Housing for the lowest joint of a robot arm, 100 a year; no permanent moulds. Depths run back from its front face along the joint's axis. A bearing and gear case, 178 in diameter, fill it to 28. Gear and motor flange, 170, follow to 59; sixteen M8 screws on a 150 circle hold them and reach 74. Behind, the motor is 134 across, with its leads standing out of a flush 13 mm bush at one side, and goes in from the front. Electronics and cable loops end at 197. Centred 110 back, with its face 114 from the axis, a side port takes the next joint's spigot: 148 in diameter, 17 long, 24 radial M6 screws 9.5 in, neck 168, one 4 mm pin at radius 78. A lid, 140 across, closes the back at depth 199 with three M4 screws at radius 65. Peak torque is 1,534 Nm. The motor's heat leaves through this part.

A barrel with a large side port and an inner shelf would waste most of a billet. At 100 a year a sand casting in A356 suits it, and the alloy carries the heat away. Seats are machined from the front, the port and the back.

The barrel is 188 in diameter: 5 mm of wall round the bearing, 6 behind. A shelf 16 thick starts at 59. The M8 screws find 15 mm of thread in it, and each takes 1,534 / 0.075 / 16 = 1.3 kN of the torque. Its bore is 136, with a notch so that the motor's leads can pass.

The port's 168 neck blends into the barrel with a 3 mm radius. A step 1.5 deep leaves room for a band over its screws. The back closes in on a 75 mm radius to an opening 129 across. Its rim, in a recess 144 across, seats the lid, with three tapped bosses for the screws.

The model, in build123d:

```python
"""Base housing."""

import math
from types import SimpleNamespace
from build123d import *

BREAK = 0.5
BAND_T = 1.5
BLEND = 3
CORE_STEP = 2
BOARD_T = 1.6
CAP_ANGLES = (45, 135, 225, 315)
LID_ANGLES = (30, 150, 270)
GEAR_SCREWS = 16
RACE_FRONT = -1
LEAD_ANGLE = 180 / GEAR_SCREWS  # the motor's leads pass between two of the gear's screws
CROWN_D, CROWN_SCREW_R, CROWN_SEAT, CROWN_SCREW_L = 142, 65, 2.5, 10  # the lid in a domed housing, over its drive board
POST_H = 3
HEAD_SUNK = 0.3
RING_T = 4
RING_GAP = 1
CARRIER_STEP = 2
HUB_LIP = 2
HUB_PITCH = 1
LARGE_PLUGS = {"bus": (30, 7.5), "shaft": (-21, 0), "port": (42, 0), "wrist": (-33, -14), "motor": (-1.5, -32.5), "brake": (44, 18), "encoder": (39, 27)}


def joint_size(**given):
    """One size of joint. z runs along its axis toward the output, from the housing's front face; its side port points along +x."""
    s = SimpleNamespace(**given)
    s.race_seat = RACE_FRONT - s.race_screw
    s.case_front = RACE_FRONT - s.race_t
    s.gear_front = s.case_front - s.case_t
    s.front_step = s.gear_front - 0.5
    s.gear_seat = s.gear_front + s.case_t - s.gear_screw - HEAD_SUNK
    s.gear_back = s.gear_front - s.gear_t
    s.output = s.gear_front + s.cup_l
    s.cam_back = s.gear_back + (s.gear_t - s.cam_t) / 2
    s.cam_front = s.cam_back + s.cam_t
    s.can_front = s.gear_back - s.plate_t
    s.seat = s.can_front - s.can_flange
    s.front_bearing = s.gear_back - 2 - s.bearing_t
    s.collar = s.front_bearing - 3
    s.stack_back = s.collar + s.overhang - s.stack
    s.can_floor = s.stack_back - s.winding - s.lead_room
    s.can_back = s.can_floor - s.bearing_t - 2 - s.washer
    s.rear_bearing = s.can_floor - s.bearing_t
    s.brake_back = s.can_back - s.brake_t
    s.lead = s.can_floor + s.lead_d / 2 + 0.5
    s.reader = s.brake_back - 1 - RING_T - RING_GAP
    s.output_ring = s.reader - BOARD_T - RING_GAP - RING_T
    s.tube_back = s.output_ring - 0.5 - s.steady[3]
    s.tube_end = s.tube_back + HUB_LIP
    s.tube_bore = s.tube_d - 2 * s.tube_wall
    s.hub_thread = s.tube_bore + HUB_PITCH
    s.carrier_back = s.tube_back - 1
    s.carrier_bore = s.brake_d + 2
    s.carrier_seat = s.can_back + CARRIER_STEP + 1.5 * s.small - s.carrier_screw_l
    s.encoder_d = s.bearing_bore + 14
    s.reader_screw_r = s.carrier_bore / 2 - 3.5
    s.board = s.carrier_back - POST_H
    s.radial_z = s.spigot / 2 + 1
    s.screw_seat = s.neck_d / 2 - BAND_T - HEAD_SUNK
    s.dowel_r = (s.spigot_d + s.neck_d) / 4 - 1
    s.brake_screw_r = s.brake_d / 2 - s.small
    s.cap_screw_r = s.d / 2 - s.small - 2
    s.lip_d = 2 * (s.cap_screw_r - s.small - 1)
    s.cap_thread = 2 * s.small - 1
    s.cap_seat = s.cap_screw_l - s.cap_thread
    s.offset = s.port_z + s.neck
    s.band = s.spigot + 2
    return s


LARGE = joint_size(
    name="Large", play=0.14, d=188, wall=6, rim=219, dome=222, dome_r=75, crown=199, nose=(184, 4), port_z=110, port=114, cap=16, cap_r=8, cap_screw_l=16, ribs=(7, 8), bore=170, ring_d=136, ring_t=16,
    neck_d=168, neck=21, spigot_d=148, spigot=17, count=24, radial=6, radial_l=20, dowel=4, pocket_d=116, case_t=12, scallop=14,
    race_bore=129, race_d=144, race_od=178, race_t=15, roller=6, race_pilot=175, race_screw=5, race_screw_l=20, race_count=16, race_pcd=164, inner_d=148, inner_top=8, inner_screw=5, inner_screw_l=20, inner_pcd=137,
    gear=50, gear_d=170, gear_t=22, gear_pilot=135, gear_pcd=150, gear_screw=8, gear_screw_l=50, cup_d=127, cup_l=41, cam_t=18, boss_d=80, boss_bore=40, boss_t=4, boss_pcd=60, boss_screw=14, boss_screw_l=30,
    plate_t=4, can_d=134, can_flange=5, stator_d=125, stator_bore=92, stack=40, overhang=4, winding=6, lead_room=3.5, lead_d=13, phase_d=4, bearing="6908", bearing_bore=40, bearing_d=62, bearing_t=12, shaft_d=46, shaft_bore=30, washer=2,
    small=4, brake_d=94, brake_t=26, brake_screw_l=30, carrier_d=116, carrier_screw_r=53, carrier_screw_l=40, steady=("6707", 35, 44, 5), tube_d=28, tube_wall=2, hub_flats=30, v_ring=(4, 6),
    post_r=50.5, board_d=116, board_hole=28, board_flat=52, plugs=LARGE_PLUGS, bridge_pitch=14.5, heat_pad=(44, 38),
    motor="48 V 2 kW 8.5 Nm", holds=12, grams=(1600, 280, 1300, 1630, 690, 1050), race_grams=(940, 580), rated=1020, peak=1534, speed=85)
X = Vector(1, 0, 0)
Z = Vector(0, 0, 1)
ON_FLOOR, HANGING = (Align.CENTER, Align.CENTER, Align.MIN), (Align.CENTER, Align.CENTER, Align.MAX)
THREAD_PITCH = {3: 0.5, 4: 0.7, 5: 0.8, 6: 1, 8: 1.25, 10: 1.5, 12: 1.75, 14: 2}
CLEARANCE = {3: 3.4, 4: 4.5, 5: 5.5, 6: 6.6, 8: 9, 10: 11, 12: 13.5, 14: 15.5}
POINT = 0.5 / math.tan(math.radians(59))  # a drill's point, in diameters


def frame(origin, x, z):
    return Plane(origin, x_dir=x, z_dir=z).location


def outline(points):
    """A face through (x, y) or (x, y, c): c > 0 chamfers that corner, c < 0 rounds it."""
    corners, runs = [Vector(*p[:2]) for p in points], []
    for k, p in enumerate(points):
        c, here = (p[2] if len(p) > 2 else 0), corners[k]
        back, on = (corners[k - 1] - here).normalized(), (corners[(k + 1) % len(points)] - here).normalized()
        half = math.acos(max(-1, min(1, back.dot(on)))) / 2
        setback = c if c >= 0 else -c / math.tan(half)
        runs.append((here + back * setback, here + (back + on).normalized() * (c - c / math.sin(half)) if c < 0 else None, here + on * setback))
    edges = []
    for (start, middle, end), following in zip(runs, runs[1:] + runs[:1]):
        if middle is not None:
            edges.append(Edge.make_three_point_arc(start, middle, end))
        elif (end - start).length > 1e-6:
            edges.append(Edge.make_line(start, end))
        if (following[0] - end).length > 1e-6:
            edges.append(Edge.make_line(end, following[0]))
    face = Face(Wire(edges))
    return face if face.normal_at().Z > 0 else -face


def profile(*points):
    """Half the section of a round piece, as (radius, z), ready to revolve about Z."""
    return Plane.XZ * outline(points)


def cutter(*points):
    return Solid.revolve(profile(*points), 360, Axis.Z)


def hole(d, depth):
    """Holes go down from z = 0."""
    return cutter((0, 1), (d / 2, 1), (d / 2, -depth), (0, -depth))


def blind(d, depth):
    return cutter((0, 1), (d / 2, 1), (d / 2, -depth), (0, -depth - d * POINT))


def tapped(m, engaged):
    """A blind thread that takes so much of a screw, with the tap's run-out and the drill's point."""
    pitch = THREAD_PITCH[m]
    core, thread = round(m - pitch + 0.01, 1), engaged + 2 * pitch
    return cutter((0, 1), (m / 2, 1), (m / 2, -thread), (core / 2, -thread), (core / 2, -thread - 2 * pitch), (0, -thread - 2 * pitch - core * POINT))


def countersunk(m, depth):
    """For an ISO 10642 head whose top lies at z = 0."""
    head, r = 1.12 * m, CLEARANCE[m] / 2
    return cutter((0, 0.6), (head + 0.6, 0.6), (r, r - head), (r, -depth), (0, -depth))


def drill(tool, spots):
    add([spot * tool for spot in spots], mode=Mode.SUBTRACT)


def circle_of(r, z, angles, flip=False):
    """Places on a bolt circle, facing +z, or -z if flipped; a count spaces them evenly."""
    angles = [360 * k / angles for k in range(angles)] if isinstance(angles, int) else angles
    return [Location((0, 0, 0), (0, 0, a)) * Location((r, 0, z), (180 * flip, 0, 0)) for a in angles]


def radial_spots(s, r):
    """The ring of screws that holds a spigot in its socket; z = 0 is the joint face."""
    return [Location((0, 0, 0), (0, 0, 360 * (k + 0.5) / s.count)) * Location((r, 0, s.radial_z), (0, 90, 0)) for k in range(s.count)]


def port_frame(s):
    return frame((s.port, 0, -s.port_z), Z, -X)


def socket_holes(s, at=Location()):
    drill(countersunk(s.radial, s.screw_seat - s.spigot_d / 2 + 1), [at * p for p in radial_spots(s, s.screw_seat)])
    drill(blind(s.dowel + 0.1, 5.5), [at * p for p in circle_of(s.dowel_r, 0, 1, flip=True)])


def housing_skin(s, domed):
    """The outside of the casting: the barrel, and the side port blended into it."""
    r, (nose_d, nose) = s.d / 2, s.nose
    back = [(r, -s.dome + 2, -s.dome_r), (0, -s.dome - 1)] if domed else [(r, -s.rim), (0, -s.rim)]
    with BuildPart() as skin:
        revolve(profile((0, 0), (nose_d / 2, 0), (r, -nose, -8), *back), Axis.Z)
        with BuildSketch(Plane((0, 0, -s.port_z), x_dir=Z, z_dir=X)):
            Circle(s.neck_d / 2)
        extrude(amount=s.port)
        fillet([e for e in skin.edges() if e.geom_type == GeomType.BSPLINE], BLEND)
    return skin.part


def housing_room(s, domed, stock=0):
    """What the core leaves open; with stock, before the seats are machined."""
    r, shelf, past = s.d / 2 - s.wall, s.seat - s.ring_t, 10 * stock
    lip_r, lip = s.lip_d / 2 - stock, -s.rim + 3 * s.small + 2
    back = [(r, -s.dome + 2 + s.wall, s.wall - s.dome_r), (0, -s.dome - 1 + s.wall)] if domed else [(r, lip + 2, -BLEND), (lip_r, lip), (lip_r, -s.rim - past), (0, -s.rim - past)]
    mouth = [(s.race_od / 2 - stock, past), (s.race_od / 2 - stock, s.front_step + stock, -stock), (s.bore / 2 - stock, s.front_step + stock)] if stock else [(s.race_od / 2 + BREAK, 0), (s.race_od / 2, -BREAK), (s.race_od / 2, s.front_step), (s.bore / 2, s.front_step, BREAK)]
    with BuildPart() as way:
        with BuildSketch(Plane((0, 0, -s.port_z), x_dir=Z, z_dir=X)):
            Circle(s.spigot_d / 2 - CORE_STEP)
        extrude(amount=s.port + past)
        with Locations((0, 0, shelf)):
            Cylinder(s.d / 2 - 1, -shelf, align=ON_FLOOR, mode=Mode.SUBTRACT)
    with BuildPart() as room:
        revolve(profile((0, past), *mouth, (s.bore / 2 - stock, s.seat + stock, -stock), (s.ring_d / 2 - stock, s.seat + stock), (s.ring_d / 2 - stock, shelf), (r, shelf, -BLEND), *back), Axis.Z)
        add(way.part)
        # A notch in the shelf lets the motor's leads pass as it goes in
        with BuildSketch(Plane.XY.offset(shelf - 1)):
            with Locations(Location((0, 0, 0), (0, 0, LEAD_ANGLE)) * Location((s.ring_d / 2 - 5, 0, 0))):
                SlotCenterToCenter(10, s.lead_d + 1)
        extrude(amount=s.ring_t + stock + 2)
        if domed:
            with BuildSketch(Plane.XY.offset(-s.dome)):
                with Locations([p.position for p in circle_of(CROWN_SCREW_R, 0, LID_ANGLES)]):
                    Circle(s.small + 1.5)
            extrude(amount=s.dome - s.crown + 3 * s.small + 2, mode=Mode.SUBTRACT)
    return room.part


s = LARGE
domed = True

with BuildPart() as housing:
    add(housing_skin(s, domed))
    add(housing_room(s, domed), mode=Mode.SUBTRACT)
    # The port's socket, and the step for the band that covers its screws
    drill(cutter((0, 0), (s.spigot_d / 2 + BREAK, 0), (s.spigot_d / 2, BREAK), (s.spigot_d / 2, s.spigot + 1), (0, s.spigot + 1)), [port_frame(s)])
    drill(cutter((s.neck_d / 2 - BAND_T, 0), (s.neck_d / 2 + 1, 0), (s.neck_d / 2 + 1, s.band), (s.neck_d / 2 - BAND_T, s.band)), [port_frame(s)])
    socket_holes(s, port_frame(s))
    drill(hole(s.gear_screw, s.ring_t + 1), circle_of(s.gear_pcd / 2, s.seat, GEAR_SCREWS))
    if domed:
        with Locations((0, 0, -s.crown)):
            Cylinder(CROWN_D / 2 + 1, s.dome, align=HANGING, mode=Mode.SUBTRACT)
        drill(tapped(s.small, CROWN_SCREW_L - CROWN_SEAT), circle_of(CROWN_SCREW_R, -s.crown, LID_ANGLES, flip=True))
    else:
        drill(tapped(s.small, s.cap_thread), circle_of(s.cap_screw_r, -s.rim, CAP_ANGLES, flip=True))

result = housing.part
```
